The back of the machine is closed by two equal panels, one above the other at 995 mm pitch. They come off for service, from outside only, and one person lifts them, so keep each under 25 kg.

From the panel's centre:

- Fixed covers end 560.5 mm to the left and right, and the outer faces should be flush.
- Frame posts stand 25 mm inside the outer plane. They have M4 threads at ±538 mm across and ±400 mm up.

Each panel must give the space behind it at least 200 cm² of vent opening, in its upper half. No opening may let a 12 mm finger through. The air is clean and dry. Yearly need: 80.

A tray folded from 1.9 mm DC01, 1115 × 992 mm and 25 mm deep, is stiff enough without ribs and weighs about 18.5 kg. It leaves 3 mm to the covers and to the other panel.

The upright flanges return as 30 mm lips that lie flat on the posts. The M4 screws clamp these lips through 4.5 mm holes. Clamping the face instead would pull it in over the hollow behind it. A 10 mm hole in the face opposite each screw lets head and key pass, and still keeps a finger out.

The vent is a field of 36 slots, 110 × 6 mm, centred 300 mm above the middle. Each opens about 6.5 cm², so together they give 235 cm². They are cut in the same laser run as the outline, which at 80 a year is cheaper than a louvre tool.

The part in CadQuery (millimetres):

```python
"""Rear panel."""

import cadquery as cq

M4_CLEAR = 4.5
SHEET = 1.9
PAN = 25
LIP = 30
SEAM = 3
SEAM_X = 559
REAR_PANEL_SCREWS = (1076, 800)
REAR_PANEL = (2 * SEAM_X - SEAM, 992)


def tray(w, h, depth, lip):
    """A panel with its face on y = 0 and four flanges; the upright ones end in return lips."""
    relief = 2 * SHEET + 0.2
    centered = (True, False, True)

    upright_inside = (
        cq.Workplane("XY")
        .box(w - 2 * SHEET, depth - 2 * SHEET, h, centered=centered)
        .edges("|Z")
        .fillet(SHEET)
        .translate((0, SHEET, 0))
    )
    opening = (
        cq.Workplane("XY")
        .box(w - 2 * lip, depth, h, centered=centered)
        .translate((0, depth / 2, 0))
    )
    upright = (
        cq.Workplane("XY")
        .box(w, depth, h - 2 * relief, centered=centered)
        .edges("|Z")
        .fillet(2 * SHEET)
        .cut(upright_inside)
        .cut(opening)
    )

    level_inside = (
        cq.Workplane("XY")
        .box(w, depth, h - 2 * SHEET, centered=centered)
        .edges("|X and <Y")
        .fillet(SHEET)
        .translate((0, SHEET, 0))
    )
    level = (
        cq.Workplane("XY")
        .box(w - 2 * relief, depth, h, centered=centered)
        .edges("|X and <Y")
        .fillet(2 * SHEET)
        .cut(level_inside)
    )
    return upright.union(level)


def make_rear_panel():
    clearance = (
        cq.Workplane("XZ", origin=(0, PAN, 0))
        .rarray(*REAR_PANEL_SCREWS, 2, 2)
        .circle(M4_CLEAR / 2)
        .extrude(SHEET)
    )
    access = (
        cq.Workplane("XZ")
        .rarray(*REAR_PANEL_SCREWS, 2, 2)
        .circle(10 / 2)
        .extrude(-SHEET)
    )
    vents = (
        cq.Workplane("XZ", origin=(0, 0, 300))
        .rarray(130, 20, 6, 6)
        .slot2D(110, 6)
        .extrude(-SHEET)
    )
    return tray(*REAR_PANEL, PAN, LIP).cut(clearance).cut(access).cut(vents)


result = make_rear_panel()
```
